Each digit of a prosthetic hand turns on this part, which must come out of the sintered nylon palm for repair. From the joint's centre, x points to the fingertip, z to the back of the hand and y along the joint. The digit's fork, 10.2 mm wide inside with 6.9 mm of radius free, swings 90° toward the palm on a 3 mm steel pin. A 1.5 mm thick link in the plane y = 2.2 turns on a 2 mm pin, 4.5 mm from the centre at −128° from x toward z. A 1.2 mm tendon passes at y = 0.8, z = −6.2. The palm's stop lies above z = 5.1; behind x = −8.5 the palm leaves room to x = −16.3, 8.6 mm wide from y = −4.95 to 3.65, between the tendon and z = 3.2. The palm's 2.9 mm tapping screw crosses this room along z at x = −12.3, y = −2.2. The tendon presses the joint toward the palm with up to 427 N, and a knock puts 30 N sideways on the finger at x = 65. The hand gets wet; 750 a year.

Slot, tongue and tang in one small body suit sintered PA12, with both pin holes sized afterwards in one jig.

The tongue is 9.6 mm wide, which leaves 0.3 mm to each cheek of the fork, and 6.5 mm in radius, with its top cut flat at z = 5 under the palm's stop. Its 3.15 mm bore stays free on the pin when the nylon swells. A 2 mm slot clears the link; beside it 7.6 mm of the bore carries the tendon's pull: 427 N ÷ (3 × 7.6 mm) = 19 MPa. The link's pin is pressed into a 1.97 mm hole.

A tang, 8.3 mm wide and 8.4 mm high, plugs into the palm as far as x = −16. A sideways knock bends its root with 30 N × 73.5 mm = 2.2 N m, or 23 MPa. One screw through a 2.3 mm pilot hole holds it, so once its tendon is untied a digit comes off with one screwdriver. The underside is cut away at z = −5.4 for the tendon.

The part in CadQuery (millimetres):

```python
"""Knuckle."""

import math
import cadquery as cq

TAPPING_PILOT = 2.3
JOINT_H = 16.4
TONGUE_W = 9.6
TONGUE_R = 6.5
CHEEK_R = 7.9
FORK_R = TONGUE_R + 0.4
RELIEF_R = CHEEK_R + 0.6
TANG_X, TANG_Y, TANG_Z, TANG_FLOOR, TANG_SCREW, KNUCKLE_TOP = -16, 3.5, 3, -5.4, (-12.3, -2.2), 5
LINK_PIN_D = 2
PRESS = 0.03
PIN_BORE = 3.15
CRANK, CRANK_ANGLES = 4.5, (-128, 143)  # the link's pins on knuckle and distal phalanx
LINK_Y = 2.2
LINK_SLOT = 2


def polar(radius, angle, centre=(0, 0)):
    return centre[0] + radius * math.cos(math.radians(angle)), centre[1] + radius * math.sin(math.radians(angle))


def side(y):
    """The XZ plane at y; it extrudes toward -Y."""
    return cq.Workplane("XZ", origin=(0, y, 0))


def brick(x0, x1, y0, y1, z0, z1):
    return cq.Workplane("XY").box(x1 - x0, y1 - y0, z1 - z0, centered=False).translate((x0, y0, z0))


def make_knuckle():
    """The tongue that a digit turns on; its tang plugs into the palm."""
    half = TONGUE_W / 2
    body = (
        side(half)
        .polyline([(0, KNUCKLE_TOP), (-5, KNUCKLE_TOP), (-RELIEF_R, TANG_Z), (-RELIEF_R, -FORK_R), (-4, -FORK_R), (-1.5, -TONGUE_R + 0.3)])
        .close()
        .extrude(TONGUE_W)
    )
    link_slot = (
        side(LINK_Y + LINK_SLOT / 2)
        .polyline([(-5.4, -9), (-5.4, -2), (-3, -0.8), (9, 2.5), (9, -9)])
        .close()
        .extrude(LINK_SLOT)
    )
    pins = (
        side(half)
        .circle(PIN_BORE / 2)
        .pushPoints([polar(CRANK, CRANK_ANGLES[0])])
        .circle((LINK_PIN_D - PRESS) / 2)
        .extrude(TONGUE_W)
    )
    screw = cq.Workplane("XY", origin=(0, 0, -10)).center(*TANG_SCREW).circle(TAPPING_PILOT / 2).extrude(20)
    return (
        side(half)
        .circle(TONGUE_R)
        .extrude(TONGUE_W)
        .union(body)
        .cut(brick(-JOINT_H / 2, JOINT_H / 2, -half, half, KNUCKLE_TOP, KNUCKLE_TOP + 5))
        .union(brick(TANG_X, -RELIEF_R, -half, TANG_Y, TANG_FLOOR, TANG_Z))
        .faces("<X")
        .edges()
        .chamfer(0.5)
        .cut(link_slot)  # the link's slot
        .cut(brick(TANG_X, TONGUE_R, 0, LINK_Y + LINK_SLOT / 2, -9, TANG_FLOOR))  # the tendon's way
        .cut(pins)
        .cut(screw)
    )


result = make_knuckle()
```
